A small two-stroke, 25.4 cc at up to 11,000 rpm, breathes through a tubular foam element. Please design the part that joins the element to the carburettor. All heights are from the carburettor's face, along the intake axis.

- Carburettor: 16 mm bore, with two M5 threads 15.5 mm either side of the axis.
- Foam: 62 mm outside, 36 mm inside, 57.5 mm long, starting at about 18.5 mm. Dust must not pass its end.
- A cap closes the far end. One 4.2 mm tapping screw on the axis pulls it on, and it seats at 73 mm. Its inner face then meets the foam at 76 mm.

The part shakes with the engine and meets petrol, oil and dust. Foam is taken out for washing after a day's driving, so the M5 screws should stay in place then. 2,000 a year.

The foam has to seal at its end and be pulled down from the middle, yet the middle is the air's way in. So a central post stands over the mouth on two 3 mm webs, and air passes either side.

The mouth is 17 mm. With the webs across it about 191 mm² is left, as the post's core opens them in the middle. They also cross the carburettor's 16 mm bore, which leaves 168 mm² there: 25.4 cc × 11,000 / min is 4.7 l/s, or 28 m/s.

The foam stands on two raised rings at 20.5 mm, and the cap's screw draws it 2 mm into them. A rim outside locates it. The M5 heads lie inside the inner ring, on the clean side, and stay put when the foam is changed.

It is one injection moulding in PA6-GF30, which stands petrol and vibration. The floor is 2.5 mm. The post tapers from 9.6 to 8.4 mm and is cored from below, so it does not sink; its top has a 14 mm pilot.

The model, in CadQuery:

```python
"""Filter base. The foam stands on two rings; two webs carry the post over the mouth."""

from math import radians, tan
import cadquery as cq

ROOT_R = 1.2
PILOT = 3.4
PILOT_DEPTH = 14
FILTER_BASE = 22
FOAM = 54


def rod(start, end, d, end_d):
    """A tapered rod on the z axis, from start up to end."""
    return cq.Workplane(obj=cq.Solid.makeCone(d / 2, end_d / 2, end - start, cq.Vector(0, 0, start)))


FILTER_BOLTS, FILTER_FLOOR, FILTER_MOUTH, POST_D, POST_FOOT, FILTER_POST = 15.5, 2.5, 17, 9.6, 8, FILTER_BASE + FOAM - 3

seat, mouth = FILTER_BASE - 1.5, FILTER_MOUTH / 2

# The rings, with their corners rounded by the radius of each edge
root_edges = (31, 32.8, 27.8, 23.2, 21)
rings = (
    cq.Workplane("XZ")
    .polyline([
        (mouth, 0), (30, 0), (31, FILTER_BASE - 4), (35, FILTER_BASE - 4),
        (35.2, FILTER_BASE + 3), (33, FILTER_BASE + 3), (32.8, seat), (28.6, seat),
        (27.8, FILTER_FLOOR), (23.2, FILTER_FLOOR), (22.9, seat), (21.3, seat),
        (21, FILTER_FLOOR), (mouth, FILTER_FLOOR),
    ])
    .close()
    .revolve(360, (0, 0, 0), (0, 1, 0))
    .edges("%CIRCLE").filter(lambda e: round(e.radius(), 3) in root_edges).fillet(ROOT_R)
    .edges("%CIRCLE").filter(lambda e: round(e.radius(), 3) == 30).fillet(3)
    .edges("%CIRCLE").filter(lambda e: round(e.radius(), 3) == 35).fillet(2)
)

webs = (
    cq.Workplane("YZ")
    .polyline([
        (13, 0), (13, FILTER_FLOOR), (3.5, POST_FOOT + 9),
        (-3.5, POST_FOOT + 9), (-13, FILTER_FLOOR), (-13, 0),
    ])
    .close()
    .extrude(1.5, both=True)
)

# A cored hole, PILOT across half way down, with draft
taper = PILOT_DEPTH * tan(radians(0.6))
pilot = rod(FILTER_POST - PILOT_DEPTH, FILTER_POST, PILOT - taper, PILOT + taper)

bolts = (
    cq.Workplane("XY")
    .pushPoints([(FILTER_BOLTS, 0), (-FILTER_BOLTS, 0)])
    .circle(5.5 / 2)
    .extrude(3)
)

result = (
    rings
    .union(webs)
    .union(rod(POST_FOOT, FILTER_POST, POST_D, 8.4))
    .cut(rod(0, FILTER_POST - 16, 5.2, 4.2))
    .cut(pilot)
    .cut(bolts)
)
```
